- Holds five batteries in a row against the front wall of a mower's rear box, and down on its floor.
- Datum: the batteries' underside and the middle of the row.
- Each battery is 181 wide, 77 deep and 167 mm high, and weighs 5.2 kg; they stand 181 mm apart.
- Terminals, 14 mm wide, stand on the tops, 76 mm to each side of each battery's middle.
- Two M6 screws reach the wall past the row's ends, at 464 mm from the middle and 98.5 mm up. Spacers 77 mm long surround them.
- Load: 360 N rearward, the row's pull on a 45° climb, doubled for jolts.
- Room: 25 mm behind the batteries. Cables use that space from 105 mm up.
- Batteries must come out rearward; 300 a year.

One folded strip of 1.5 mm DC01 can hold all five batteries with two screws. It is 952 mm long, so it passes both screws.

Flat sheet would bow between screws 928 mm apart. Below the screws I therefore fold it out by 20 mm and down by 15 mm. With 360 N spread along it, the middle sees 42 N m and less than 100 MPa. The fold lies 82 mm up, below the cables, and the whole section is 21.5 mm deep in the 25 mm available.

Five tabs, 90 mm wide, reach 24 mm over the tops. Each sits midway between the terminals, with 24 mm to spare on either side.

The screw holes are upright slots with 4 mm of travel. The clamp is pushed down until the tabs touch the batteries, and then tightened, so it suits a row that is up to 2 mm higher or lower. The strip is stiff, though, and stops on the highest battery: a lower one stays loose under its tab. Before the screws are tightened, each such gap must be packed with a strip of rubber as thick as the gap, glued under the tab so that it can't shake out. With the clamp off and the cables moved aside, the way out is free.

The part in FreeCAD (millimetres):

```python
"""Battery clamp. Holds the batteries against the wall; in its slots it is pushed down until a tab stops on the highest, and gaps under the other tabs are packed.
x runs along the row from its middle, y rearward and z up; the batteries' underside is at z = 289.5, their rear at y = 573.5."""

import FreeCAD as App
import Part
from FreeCAD import Vector
from math import atan2, tan

SIDES = (-1, 1)  # the machine's right, then its left
CLEAR = {3: 3.4, 4: 4.5, 5: 5.5, 6: 6.6, 8: 9, 10: 11, 12: 13}  # clearance holes
SKIN, SKIN_BEND = 1.5, 2
BOX_Y = 495
BOX_LOW = 285
BATTERY, BATTERY_CLAMP, MAT_T = (181, 77, 167), (464, 388), 3  # 12 V 20 Ah case
BATTERY_XS, BATTERY_Z = [k * BATTERY[0] for k in range(-2, 3)], BOX_LOW + SKIN + MAT_T


def folded(x, points, t, radius):
    """Section of a bent sheet at x, from (y, z) points: one face runs through the points, the metal lies to its left, and each corner has that inner radius."""
    p = [Vector(x, y, z) for y, z in points]
    ways = [(b - a).normalize() for a, b in zip(p, p[1:])]
    left = [Vector(0, -w.z, w.y) for w in ways]
    rims = []
    for off in (0, t):
        at, edges = p[0] + left[0] * off, []
        for k in range(len(p) - 2):
            turn = atan2(ways[k].cross(ways[k + 1]).x, ways[k].dot(ways[k + 1]))
            reach = radius + t if turn > 0 else -radius
            centre = p[k + 1] - ways[k] * abs(reach * tan(turn / 2)) + left[k] * reach
            middle = (left[k] + left[k + 1]).normalize()
            a, m, b = [centre - n * (reach - off) for n in (left[k], middle, left[k + 1])]
            edges += [Part.LineSegment(at, a).toShape(), Part.Arc(a, m, b).toShape()]
            at = b
        rims.append(edges + [Part.LineSegment(at, p[-1] + left[-1] * off).toShape()])
    start, end = [Part.LineSegment(q, q + n * t).toShape() for q, n in ((p[0], left[0]), (p[-1], left[-1]))]
    return Part.Face(Part.Wire(rims[0] + [end] + rims[1][::-1] + [start]))


def upright_slot(x, y, z, centres, width, depth):
    """Slot through a sheet, long way up, centred on x and z and running rearward from y."""
    r, h = width / 2, centres / 2
    a, b = Vector(x + r, y, z - h), Vector(x + r, y, z + h)
    c, d = Vector(x - r, y, z + h), Vector(x - r, y, z - h)
    wire = Part.Wire([
        Part.LineSegment(a, b).toShape(),
        Part.Arc(b, Vector(x, y, z + h + r), c).toShape(),
        Part.LineSegment(c, d).toShape(),
        Part.Arc(d, Vector(x, y, z - h - r), a).toShape(),
    ])
    return Part.Face(wire).extrude(Vector(0, depth, 0))


CLAMP_Y = BOX_Y + SKIN + BATTERY[1]

top, low = BATTERY_Z + BATTERY[2], BATTERY_CLAMP[1] - 16
half = BATTERY_CLAMP[0] + 12
rail = folded(-half, [(CLAMP_Y, top - 20), (CLAMP_Y, low), (CLAMP_Y + 20, low), (CLAMP_Y + 20, low - 15)], SKIN, SKIN_BEND)
clamp = rail.extrude(Vector(2 * half, 0, 0))

tabs = []
for x in BATTERY_XS:
    tab = folded(x - 45, [(CLAMP_Y - 24, top), (CLAMP_Y, top), (CLAMP_Y, top - 20)], SKIN, SKIN_BEND)
    tabs.append(tab.extrude(Vector(90, 0, 0)))
clamp = clamp.multiFuse(tabs).removeSplitter()

for s in SIDES:
    clamp = clamp.cut(upright_slot(s * BATTERY_CLAMP[0], CLAMP_Y, BATTERY_CLAMP[1], 4, CLEAR[6], SKIN))

result = clamp
Part.show(result)
```
